This soft piece lies between the wearer's calf and the metal shank of a powered exoskeleton. It covers the outer half of the calf, and two straps close round the rest.

Datum: the middle of the pad's flat outer side.

- Stiff shell outside the pad: a flat 24 mm wide with arcs of 50 mm inside radius, 70 mm high, reaching 55 degrees round each arc.
- Two screw heads stand inward from the shell, 20 mm above and below the datum, each 9.5 mm across and 2.75 high.
- The shell has 4.2 mm holes 38 degrees round each arc, 20 mm above and below the datum.
- The rivets' washers and heads stand 3.4 mm inward from the pad. A 5 mm foam cushion, with 14 mm reliefs for them, and then a 3 mm liner are sewn inside the pad; both are 70 mm high and reach as far round as the shell.
- Two straps, 44 mm wide, start at the pad's front and rear ends.
- Load: up to 500 N forward or rearward, if the knee's whole 85 N m peak passes here.
- Worn over thin clothing; ten a year.

Padded cloth, 5 mm thick, follows a calf that no rigid piece would fit. It is laser cut flat and bends to the shell when fixed.

The pad is 76 mm high, so it stands 3 mm past the shell's upper and lower edges and the leg doesn't rest on metal there. It runs round both arcs, then 12 mm straight on, which gives the straps a flat place to be sewn.

Two 11 mm holes let the screw heads sink into the cloth, 2.25 mm below its inner face. Four 4.2 mm holes match the shell's, for rivets.

Pressure is the weak point. Only the stretch that the shell backs is sure to take a forward push; beyond it the cloth gives, and what the straps add is untried. At the liner's inner radius of 37 mm, 55 degrees of arc are 37 × (1 − cos 55°) = 16 mm wide as seen from the front, so 500 N on 70 × 16 mm make about 450 kPa. That is too much for a calf.

As drawn, the knee's drive must therefore be held to 20 N m, which makes about 106 kPa. That is bearable only for moments, and has to be tried before anyone wears it for long. That limit doesn't reach the drive's brake, which holds about 157 N m: if it locks on a bent knee and the wearer sinks onto it, the calf takes far more. Until the shell is enlarged, only people who can stand up and sit down on their own legs may wear it, and they mustn't rest their weight on a locked knee.

Before the full 85 N m may pass here, the shell, this pad and its lining must be enlarged to bear on 44 cm² each way, four times as much as now.

The model, in FreeCAD:

```python
"""Calf pad."""

import FreeCAD as App
import Part
from FreeCAD import Vector
from math import copysign, cos, radians, sin

STEP = 20
PAD_T = 5
CUFF_FLAT = 24
CALF_R = 50
CALF_H = 76
CALF_WING = 12
BACKING_T = 5
RIVET_WRAP = 38
BOTH = (1, -1)


def polar(radius, angle):
    return radius * cos(radians(angle)), radius * sin(radians(angle))


def holes(points, out, d, depth):
    """Holes that enter at points of a face which looks toward out."""
    return [Part.makeCylinder(d / 2, depth, p, -out) for p in points]


def on_cuff(radius, angle, reach):
    """The point at that angle round a cuff from its flat side, and that far from the arc's centre."""
    x, y = polar(reach, angle)
    return x - radius, y + copysign(CUFF_FLAT / 2, angle)


def cuff_rivets(radius):
    return [(Vector(*on_cuff(radius, s * RIVET_WRAP, radius + BACKING_T), t * STEP), Vector(*polar(1, s * RIVET_WRAP), 0)) for s in BOTH for t in BOTH]


def cuff_holes(radius, screw_d):
    depth = BACKING_T + PAD_T + 3
    cutters = holes([Vector(BACKING_T, 0, s * STEP) for s in BOTH], Vector(1, 0, 0), screw_d, depth)
    for point, out in cuff_rivets(radius):
        cutters += holes([point + out], out, 4.2, depth)
    return cutters


def pad_profile():
    """The plan of the pad: half a cuff with a straight wing at each end; its flat side is at x = 0."""
    z = -CALF_H / 2
    flat = CUFF_FLAT / 2
    inner_r = CALF_R - PAD_T
    wing_x = -CALF_R - CALF_WING

    def line(x1, y1, x2, y2):
        return Part.LineSegment(Vector(x1, y1, z), Vector(x2, y2, z)).toShape()

    def arc(r, s):
        return Part.Arc(
            Vector(-CALF_R, s * (flat + r), z),
            Vector(*on_cuff(CALF_R, s * 45, r), z),
            Vector(r - CALF_R, s * flat, z),
        ).toShape()

    def side(s):
        """The edges of one side, from the outer flat round the wing to the inner flat."""
        outer_y = s * (flat + CALF_R)
        inner_y = s * (flat + inner_r)
        return [
            arc(CALF_R, s),
            line(-CALF_R, outer_y, wing_x, outer_y),
            line(wing_x, outer_y, wing_x, inner_y),
            line(wing_x, inner_y, -CALF_R, inner_y),
            arc(inner_r, s),
        ]

    edges = [line(0, -flat, 0, flat)]
    edges += side(1)
    edges.append(line(-PAD_T, flat, -PAD_T, -flat))
    edges += reversed(side(-1))
    return Part.Face(Part.Wire(edges))


pad = pad_profile().extrude(Vector(0, 0, CALF_H))
pad = pad.cut(cuff_holes(CALF_R, 11))

result = pad
Part.show(result)
```
